One piece forms both legs and the skid on one side of a spray drone. Heights are from the floor; fore and aft positions are from midway between the front and rear arm hinges.

- The frame's underside is 550 mm up. The legs start there, 248 mm ahead and 288 mm aft, and lean 8 degrees outward and 11 degrees away from each other.
- A plug with a 22 mm collar, made to suit the leg, enters each top by 46 mm. An M5 bolt crosses it 26 mm below the collar.
- Split clamps with 35 mm bores grip the legs at 206 mm (front) and 118 mm (rear), each with an M5 cross bolt 22 mm higher. These bolts and the plugs' run fore and aft, square to the leg.
- The skid's axis runs 22 mm above the floor, on rubber pads.
- Hard landing: 1 kN up at a pad, 79 mm along and 74 mm sideways from the leg's top.
- 2,000 a year. The shop can't age aluminium.

Two legs and a skid in one plane call for a single bent tube, with no joint down in the mud. The clamps fix the outside at 35 mm; I choose a 1.2 mm wall.

At the plug's bolt, 48 mm down the leg, the landing load's lever is √(70² + 68²) = 98 mm, so the tube sees 98 N m. With the bolt holes taken out, the section modulus is about 826 mm³, which gives about 120 MPa. 6061-T6 yields near 240.

Both bends have a 70 mm centre-line radius, twice the diameter. The outer side stretches by 17.5 / 70 = 25 %, too much for T6, so the tube is bent as T4 and aged afterwards by an outside firm.

The plug bolts get 5.5 mm holes. Those at the clamps are 6.6 mm, so that an M5 bolt still passes when a bend lies slightly off. Anodising protects the finished hoop.

The part in OpenSCAD (millimetres):

```openscad
// Leg hoop, drawn in its own plane: the origin lies on the skid's axis, X points aft along it and Y up between the legs.

$fn = 128;
eps = 0.01;

CLEAR_5 = 5.5;  // clearance holes
CLEAR_6 = 6.6;
FRAME_Z = 590;
BEAM_H = 80;
FRAME_BOTTOM = FRAME_Z - BEAM_H / 2;
LEG_D = 35;
LEG_WALL = 1.2;
LEG_SPLAY = 8;
LEG_RAKE = 11;
LEG_BEND = 70;
LEG_Y = [-248, 288];
PAD_T = 4.5;
SKID_Z = LEG_D / 2 + PAD_T;
PLUG_COLLAR_H = 22;
PLUG_BOLT = 26;
BRACE_Z = [206, 118];
TEE_BOLT = -22;

bend_angle = 90 + LEG_RAKE;
bend_length = LEG_BEND * tan(bend_angle / 2);  // from a corner to the end of its bend

// Down a leg; end 0 is the front.
function leg_way(end) = [(2 * end - 1) * sin(LEG_RAKE), -cos(LEG_RAKE)];

// The point of a leg's axis at height z above the ground.
function on_leg(end, z) =
    [LEG_Y[end] + (2 * end - 1) * tan(LEG_RAKE) * (FRAME_BOTTOM - z) / cos(LEG_SPLAY),
     (z - SKID_Z) / cos(LEG_SPLAY)];

// Where the leg ends, at the shoulder of the plug's collar.
function leg_top(end) = on_leg(end, FRAME_BOTTOM) + leg_way(end) * PLUG_COLLAR_H;

// Where the cross bolt of a leg plug meets the leg's axis.
function plug_bolt(end) = leg_top(end) + leg_way(end) * PLUG_BOLT;

module rod(a, b, d) {
    way = b - a;
    translate([a.x, a.y, 0])
        rotate([0, 0, atan2(way.y, way.x)])
            rotate([0, 90, 0])
                cylinder(d = d, h = norm(way));
}

// A solid bar along the hoop's centre line; extra lengthens it at the leg tops.
module bar(d, extra = 0) {
    front = on_leg(0, SKID_Z);
    rear = on_leg(1, SKID_Z);
    straight = bend_length - eps;

    rod(front + [straight, 0], rear - [straight, 0], d);
    for (end = [0, 1]) {
        corner = on_leg(end, SKID_Z);
        way = leg_way(end);
        rod(corner - way * straight, leg_top(end) - way * extra, d);
        translate([corner.x + (1 - 2 * end) * bend_length, LEG_BEND, 0])
            rotate([0, 0, end == 0 ? 180 - LEG_RAKE : -90])
                rotate_extrude(angle = bend_angle)
                    translate([LEG_BEND, 0])
                        circle(d = d);
    }
}

// A hole across a leg, in the hoop's plane.
module bore(end, at, d) {
    translate([at.x, at.y, 0])
        rotate([0, 0, (2 * end - 1) * LEG_RAKE])
            rotate([0, 90, 0])
                cylinder(d = d, h = LEG_D + 1, center = true);
}

module hoop_bores() {
    for (end = [0, 1]) {
        tee = on_leg(end, BRACE_Z[end]) + leg_way(end) * TEE_BOLT;
        bore(end, plug_bolt(end), CLEAR_5);
        bore(end, tee, CLEAR_6);
    }
}

module hoop() {
    difference() {
        bar(LEG_D);
        bar(LEG_D - 2 * LEG_WALL, extra = 1);
        hoop_bores();
    }
}

hoop();
```
